- Top and sides of a cover over a fast-swinging mechanism; a flat front sheet is welded in. Keeps out fingers and swarf; the underside stays open.
- Datum: motor shaft axis for heights; the back plate's rear face for depths, forward.
- Back plate: 154 mm wide, 12 mm thick, top at 66 mm, upper corners of 30 mm radius. M4 threads in its side edges at heights 27 and −52 mm, depth 6 mm.
- Moving parts reach 63 mm above the axis, 72 mm to each side and 83.5 mm deep.
- From the sides, a grease nipple (depth 30.5 mm) and stop screws (depth 45 mm), all near height −100 mm, must be reached with the cover on.
- At most 190 mm wide outside.
- 300 a year; a workshop finish.

The wrap is one strip of 1.2 mm DC01, laser cut, with the two shoulders rolled to 32 mm outside radius. Deep drawing or moulding would need tools that 300 covers a year don't pay for. It is powder coated after the front is welded in.

Inside it is 154.6 mm wide, which leaves 0.3 mm a side over the back plate for the coat and the pull of the weld. A depth of 88 mm keeps the front sheet 3.3 mm from the moving parts, and the top stands at 70 mm.

The lower rear corner of each side is cut away below −60 mm, 61.5 mm deep, so that grease gun and spanner reach nipple and stop screws. A 6 mm lip turned outward stiffens the upper edge of that opening and makes the width 169 mm. The lower screw holes are round and the upper ones slotted. The rear edges also have a shallow 3 mm relief.

The cover keeps out neither fingers nor swarf at the two side openings. In front of the back plate each is 49.5 mm deep and over 50 mm high, and moving parts run just behind it. Before the unit runs, it must stand behind a machine guard that keeps hands and swarf from these openings, and hands from the underside, with a switch that stops the drive when the guard is opened. Guard and switch are asked of the machine's designer: closed panels, and a door at least 0.6 m from the unit and its tool, since the drive is allowed 0.3 s to stop, switch and relay may take 0.05 s before that, and a hand at 1.6 m/s covers 0.56 m in that time. Smaller openings in the cover wouldn't replace the guard: holes just wide enough for grease gun and spanner would still pass a finger. Grease and set the stop screws only at rest: once the drive has stopped and let go, the lift springs still raise the slide, with up to 17 N, so wait until it stands still before reaching in.

CAD program (build123d, mm):

```python
"""Cover wrap."""

from math import hypot
from build123d import *

CLEAR = {3: 3.4, 4: 4.5, 5: 5.5, 6: 6.6, 8: 9.0}
BACK_W = 154
BACK_T = 12
COVER_SCREWS_Y = (27, -52)
COVER_T, COVER_D, COVER_TOP, COVER_BOTTOM, COVER_R = 1.2, 88, 70, -116, 32
COVER_PLAY = 0.3  # a side, for the coat and the weld's pull
COVER_W = BACK_W + 2 * (COVER_PLAY + COVER_T)
WINDOW_D, WINDOW_TOP, WINDOW_R = 61.5, -60, 3  # for grease gun and spanner; the machine's guard keeps hands out
LIP_FROM, LIP_TO, LIP_OUT, LIP_R, LIP_RELIEF = 5, 60, 6, 1.2, 1.5
NOTCH_TOP, NOTCH_BOTTOM, NOTCH_DEPTH = 16, -40, 3
COVER_SLOT = 4
COVER_SEAM_R = 0.7  # the front seam is dressed round, as far as the sheet allows


def arch(width, top, bottom, radius, foot_radius=0):
    with BuildSketch() as sketch:
        with Locations((0, (top + bottom) / 2)):
            Rectangle(width, top - bottom)
        fillet(sketch.vertices().group_by(Axis.Y)[-1], radius)
        if foot_radius:
            fillet(sketch.vertices().group_by(Axis.Y)[0], foot_radius)
    return sketch.sketch


def rim(part, end):
    """The outer edges of the lowest (0) or highest (-1) faces."""
    return [e for f in part.faces().filter_by(Plane.XY).group_by(Axis.Z)[end] for e in f.outer_wire().edges()]


LIP_Y = WINDOW_TOP - LIP_R  # upper face of the lip


def cover_side():
    """A side wall below its shoulder: X up, Y from the rear edge forward."""
    top = COVER_TOP - COVER_R
    with BuildSketch() as sketch:
        Polygon(
            (top, 0), (top, COVER_D), (COVER_BOTTOM, COVER_D), (COVER_BOTTOM, WINDOW_D), (WINDOW_TOP + LIP_RELIEF, WINDOW_D),
            (WINDOW_TOP + LIP_RELIEF, LIP_TO), (WINDOW_TOP, LIP_TO), (WINDOW_TOP, 0),
            (NOTCH_BOTTOM, 0), (NOTCH_BOTTOM + NOTCH_DEPTH, NOTCH_DEPTH), (NOTCH_TOP - NOTCH_DEPTH, NOTCH_DEPTH), (NOTCH_TOP, 0), align=None)
        fillet([v for v in sketch.vertices() if abs(v.X - WINDOW_TOP) + abs(v.Y) < 0.01], WINDOW_R)
        fillet([v for v in sketch.vertices() if abs(v.X - COVER_BOTTOM) + abs(v.Y - WINDOW_D) < 0.01], COVER_T)
        with Locations((COVER_SCREWS_Y[0], (BACK_T + COVER_SLOT) / 2)):
            SlotCenterToCenter(COVER_SLOT, CLEAR[4], rotation=90, mode=Mode.SUBTRACT)
        with Locations((COVER_SCREWS_Y[1], BACK_T / 2)):
            Circle(CLEAR[4] / 2, mode=Mode.SUBTRACT)
    return sketch.sketch


def angle_section(long, short, t, r):
    """A bent strip: the outer corner at the origin, legs along X and Y."""
    with BuildSketch() as sketch:
        Polygon((0, 0), (long, 0), (long, t), (t, t), (t, short), (0, short), align=None)
        fillet([v for v in sketch.vertices() if hypot(v.X, v.Y) < 0.01], r + t)
        fillet([v for v in sketch.vertices() if hypot(v.X - t, v.Y - t) < 0.01], r)
    return sketch.sketch


def face_outline():
    return arch(COVER_W - 2 * COVER_T, COVER_TOP - COVER_T, COVER_BOTTOM, COVER_R - COVER_T)


inside = COVER_W / 2 - COVER_T
with BuildPart() as part:
    with BuildSketch():
        add(arch(COVER_W, COVER_TOP, COVER_BOTTOM, COVER_R))
        add(arch(2 * inside, COVER_TOP - COVER_T, COVER_BOTTOM, COVER_R - COVER_T), mode=Mode.SUBTRACT)
        split(bisect_by=Plane.ZX.offset(COVER_TOP - COVER_R))
        split(bisect_by=Plane.YZ)
    extrude(amount=COVER_D)
    extrude(Plane.YZ.offset(inside) * cover_side(), COVER_T, dir=(1, 0, 0))
    lip = angle_section(LIP_OUT + COVER_T, LIP_R + COVER_T + LIP_RELIEF / 2, COVER_T, LIP_R)
    extrude(Pos(inside, LIP_Y - COVER_T, LIP_FROM) * lip, LIP_TO - LIP_FROM, dir=(0, 0, 1))
    mirror(about=Plane.YZ)
    inner = Pos(Z=COVER_D) * face_outline()
    fillet([e for e in rim(part, -1) if inner.distance_to(e) > COVER_T / 2], COVER_SEAM_R)

result = part.part
```
